- Bearing for two flat arms that swing in opposite directions on one pin in a hand stapler. It also keeps them from drifting along the pin.
- Pin: 10.03 mm across, 10.3 mm long, with a 0.6 mm radius at its root. Its shoulder is round, 13.95 mm across, with its centre 1.25 mm off the pin's. Distances below run from the pin's shoulder towards its free end.
- Arms: bores 17 mm, round hubs 26 mm across and 4.285 mm thick, lying face to face. A fixed thrust face stands 0.13 mm behind the shoulder; the hubs need about 0.1 mm of total end play.
- A fixed plate starts at 10.7 mm.
- Each arm loads the bearing with up to 1,500 N (800 N from its link, 700 N from its hook) and swings about 50 degrees, slowly, greased.
- 4,000 a year.

Slow swings under high load with only grease suit phosphor bronze, turned from bar in one piece.

The outside is turned to 16.95 mm. Pressing the bushing on its pin spreads it by about 0.02 mm, which leaves about 0.03 mm in the arms' 17 mm bores, enough to turn freely in grease. The hub at the flange bears on about 17 x 4.3 mm, so 1,500 N gives 21 MPa. The one at the shoulder overhangs the bushing's end by 0.1 mm and loses 0.3 mm to the chamfer there; it bears on 17 x 3.9 mm, at 23 MPa. The 10 mm bore is a press fit on the 10.03 mm pin, so the arms turn on the bronze and the bushing stays put.

A flange as wide as the hubs holds the arms against the thrust face. Its inner face lies 8.53 mm from the shoulder. With the 0.13 mm behind the shoulder that makes 8.66 mm for two hubs of 8.57 mm together, which is 0.09 mm of end play. The flange is 2.12 mm thick, and the whole bushing is 10.65 mm long, 0.05 mm short of the fixed plate.

A 0.7 mm chamfer in the bore clears the radius at the pin's root, so the bushing seats on the shoulder.

The part in CadQuery (millimetres):

```python
"""Bushing. Origin on the flange's outer face, next to the fixed plate; z points to the pin's shoulder."""

import cadquery as cq

PLATE_T = 2.8
HOOK_T = 4
SPACER_T = 4
HOLDER_T = 8.6
HOOK_Y, HUB_D, HUB_PLAY = -1, 26, 0.03
HOLDER_Y = HOOK_Y + HOOK_T / 2 + SPACER_T + HOLDER_T / 2
FRAME_Y = HOLDER_Y + HOLDER_T / 2 + 0.3
CRANK_PIN_D = 10
BUSH_D = 17


def turned(*points):
    """A solid of revolution about z, from (radius, z) corners."""
    return cq.Workplane("XZ").polyline(points).close().revolve(360, (0, 0, 0), (0, 1, 0))


BUSH_Y, JOURNAL_Y, ROOT_R = PLATE_T + 0.05, FRAME_Y - 0.4, 0.6
BUSH_OD, BUSH_L, FLANGE_T = BUSH_D - 0.05, JOURNAL_Y - BUSH_Y, HOLDER_Y - HOLDER_T / 2 - HUB_PLAY - BUSH_Y

r, bore, sink = BUSH_OD / 2, CRANK_PIN_D / 2, ROOT_R + 0.1

result = turned(
    (bore, 0),
    (HUB_D / 2, 0),
    (HUB_D / 2, FLANGE_T),
    (r, FLANGE_T),
    (r, BUSH_L - 0.3),
    (r - 0.3, BUSH_L),
    (bore + sink, BUSH_L),
    (bore, BUSH_L - sink),
)
```
